One pulley design is wanted for three places in a slide's drive, 1,500 pieces a year. It runs with 25 mm wide belts of 8 mm pitch with round teeth, and must move the belt 200 mm a turn. The shafts are smooth, 20 mm in diameter, and each has a stop for one face of the pulley, 25 to 26 mm across. Torque reverses at up to 32 N m, at 600 rpm, while the belt pulls sideways with up to 2.65 kN. In two of the places a steel edge ring sits on each face, with three M3 screws on a 49 mm circle. In one of the places, whatever fixes the pulley has to be put in and tightened through a 40 mm hole.

200 mm at 8 mm pitch makes 25 teeth. The rim is 27 mm wide, which leaves the belt 1 mm each side.

With smooth shafts and reversing torque I fix it by a keyless locking bush, 20 × 38 mm, good for 150 N m. It goes through the 40 mm hole and sits in a 38 mm bore, 22 mm deep, right under the belt. The remaining 5 mm has a 20.1 mm bore that slips over the shaft and leaves a face to rest on the stop.

Between the bush and the tooth roots 8.5 mm of metal remains, so aluminium 6061-T6 is enough and keeps the inertia low. Rim and both bores are turned in one chucking so they run true; then the grooves are milled, 3.6 mm deep with 0.7 mm rounded lips that spare the belt. Each face has three M3 threads 5.5 mm deep.

The part in CadQuery (millimetres):

```python
"""Pulley. A locking bush in its +Z face clamps it on its shaft, right under the teeth; its other face stops on a collar or sleeve."""

from math import cos, hypot, pi, radians, sin, tan
import cadquery as cq

LEAD_IN = 0.5
PITCH = {3: 0.5, 4: 0.7, 5: 0.8, 6: 1, 10: 1.5}
POINT = tan(radians(59))
BELT_PITCH = 8
TEETH = 25
BELT_CORD = 0.686
PITCH_R = TEETH * BELT_PITCH / 2 / pi
PULLEY_R = PITCH_R - BELT_CORD
NOTCH_R, NOTCH_DEEP, NOTCH_LIP_R = 2.6, 3.6, 0.7  # HTD 8M groove
PULLEY_W = 27
FLANGE_PCD = 49
FLANGE_SCREWS = 3
FLANGE_TAP = 5.5
SHAFT_D = 20
PULLEY_BORE = SHAFT_D + 0.1
BUSH_D = 38
BUSH_ROOM = 22


def tap_drill_depth(m, depth):
    return depth + 2.5 * PITCH[m]


def tap(m, depth):
    """A tapped hole with its drill point, down from the origin."""
    drill_r = (m - PITCH[m]) / 2
    drill_depth = tap_drill_depth(m, depth)
    return (
        cq.Workplane("XZ")
        .polyline([
            (0, 0),
            (m / 2, 0),
            (m / 2, -depth),
            (drill_r, -depth),
            (drill_r, -drill_depth),
            (0, -drill_depth - drill_r / POINT),
        ])
        .close()
        .revolve(360, (0, 0), (0, 1))
    )


def toothed_disc():
    """The toothed body of a pulley, with a groove on +X."""
    base = cq.Workplane("XY", origin=(0, 0, -PULLEY_W / 2))
    grooves = (
        base.polarArray(PULLEY_R, 0, 360, TEETH)
        .slot2D(2 * NOTCH_DEEP, 2 * NOTCH_R)
        .extrude(PULLEY_W)
    )
    return (
        base.circle(PULLEY_R)
        .extrude(PULLEY_W)
        .cut(grooves)
        .edges("|Z")
        .filter(lambda e: hypot(e.Center().x, e.Center().y) > PULLEY_R - 0.1)
        .fillet(NOTCH_LIP_R)
    )


FLANGE_HOLES = [(FLANGE_PCD / 2 * cos(a), FLANGE_PCD / 2 * sin(a)) for a in ((2 * k + 1) * pi / FLANGE_SCREWS for k in range(FLANGE_SCREWS))]


def pulley_rim():
    rim = toothed_disc()
    for x, y in FLANGE_HOLES:
        hole = tap(3, FLANGE_TAP).translate((x, y, PULLEY_W / 2))
        rim = rim.cut(hole).cut(hole.mirror("XY"))
    return rim


# bush room and shaft bore, each with its lead-in
bores = (
    cq.Workplane("XZ")
    .polyline([
        (0, PULLEY_W / 2),
        (BUSH_D / 2 + LEAD_IN, PULLEY_W / 2),
        (BUSH_D / 2, PULLEY_W / 2 - LEAD_IN),
        (BUSH_D / 2, PULLEY_W / 2 - BUSH_ROOM),
        (PULLEY_BORE / 2, PULLEY_W / 2 - BUSH_ROOM),
        (PULLEY_BORE / 2, -PULLEY_W / 2 + LEAD_IN),
        (PULLEY_BORE / 2 + LEAD_IN, -PULLEY_W / 2),
        (0, -PULLEY_W / 2),
    ])
    .close()
    .revolve(360, (0, 0), (0, 1))
)

result = pulley_rim().cut(bores)
```
